All supplies enter a robot through one panel in its cast base. It closes an opening and carries the connectors.

From the panel's centre, seen from outside:

- The opening spans ±142 mm sideways, and from 59 mm below to 56 mm above. The flat seat round it is about 342 mm wide and starts 70 mm below. M6 threads lie at (±158, ±55).
- Three socket housings, each 43 × 113 mm: cut-out 35 × 82, four M4 screws at (±16, ±51.5) from its middle.
- A battery box, 84 × 112 mm: M4 screws 50 mm above and below its middle and, 18 mm below the middle, a wire hole of about 16 mm.
- A 16 mm air fitting and a 12 mm fuse holder.
- An M6 earth stud on the rear, with a 12 mm foot.

People pull and push the plugs by hand. The hall is dusty. 400 robots a year, one panel each.

The sockets and the battery box screw straight into one flat sheet, so the thickness follows from the threads. In 5 mm mild steel an M4 thread has seven turns. The housings then need no nuts, which nobody could reach once the panel is on. The sheet also stays stiff when plugs are pulled.

The outline is 336 × 136 mm. It laps the opening by 26 mm at the sides and by at least 9 mm above and below, and stays 2 mm clear of the seat's lower edge and about 3 mm inside its sides.

The sockets stand in a row at 58 mm pitch, which leaves 15 mm between housings. The battery box sits at the other end, and fuse and air fitting share the strip between. The earth stud is welded on at (-31, 47). There its foot ends 53 mm up, 3 mm short of the opening's cast edge. Only 3 mm higher, the foot would end right on that edge and could hold the panel off its seat. The laser cuts the outline, the cut-outs and the larger holes. The fourteen M4 holes are drilled and tapped in a jig.

CAD program (OpenSCAD, mm):

```openscad
// Connector panel.

$fn = 96;

eps = 0.01;

M6_CLEAR = 6.6;
M4 = 4;
PANEL_SIZE = [336, 136];
PANEL_CORNER = 6;
PANEL_THICK = 5;
PANEL_SCREWS = [for (u = [-158, 158], v = [-55, 55]) [u, v]];

PANEL_SOCKETS = [[-118, 0], [-60, 0], [-2, 0]];
PANEL_AIR = [35, -30];
PANEL_BATTERY = [94, 0];
PANEL_FUSE = [35, -4];
PANEL_EARTH = [-31, 47];  // its foot stays 3 mm inside the opening's upper edge
EARTH_FOOT = [12, 2];     // diameter, and height from the panel's rear
EARTH_SHANK = [6, 14];
SOCKET_CUT_OUT = [35, 82];  // cut-out of a bulkhead housing of size 16B, EN 175301-801
SOCKET_CORNER = 2;
SOCKET_TAIL = [0, -18];     // the place of the battery box's wire hole, from the box's middle
SOCKET_SCREWS = [for (u = [-16, 16], v = [-51.5, 51.5]) [u, v]];
BATTERY_SCREWS = [[0, -50], [0, 50]];

// diameter, places
PANEL_HOLES = [
    [M6_CLEAR, PANEL_SCREWS],
    [12.5, [PANEL_FUSE]],
    [16.5, [PANEL_AIR, PANEL_BATTERY + SOCKET_TAIL]],
    [M4, [for (at = PANEL_SOCKETS, p = SOCKET_SCREWS) at + p]],
    [M4, [for (p = BATTERY_SCREWS) PANEL_BATTERY + p]]
];

module rounded_rectangle(size, radius) {
    offset(r = radius)
        square([size[0] - 2 * radius, size[1] - 2 * radius], center = true);
}

// A rod that hangs from the panel's rear; size is diameter and height.
module rear_rod(size) {
    translate([0, 0, -size[1]])
        cylinder(d = size[0], h = size[1] + eps);
}

module plate() {
    linear_extrude(height = PANEL_THICK)
        difference() {
            rounded_rectangle(PANEL_SIZE, PANEL_CORNER);
            for (holes = PANEL_HOLES, place = holes[1])
                translate(place)
                    circle(d = holes[0]);
            for (at = PANEL_SOCKETS)
                translate(at)
                    rounded_rectangle(SOCKET_CUT_OUT, SOCKET_CORNER);
        }
}

union() {
    plate();
    // the earth stud, welded on the rear
    translate([PANEL_EARTH[0], PANEL_EARTH[1], 0]) {
        rear_rod(EARTH_FOOT);
        rear_rod(EARTH_SHANK);
    }
}
```
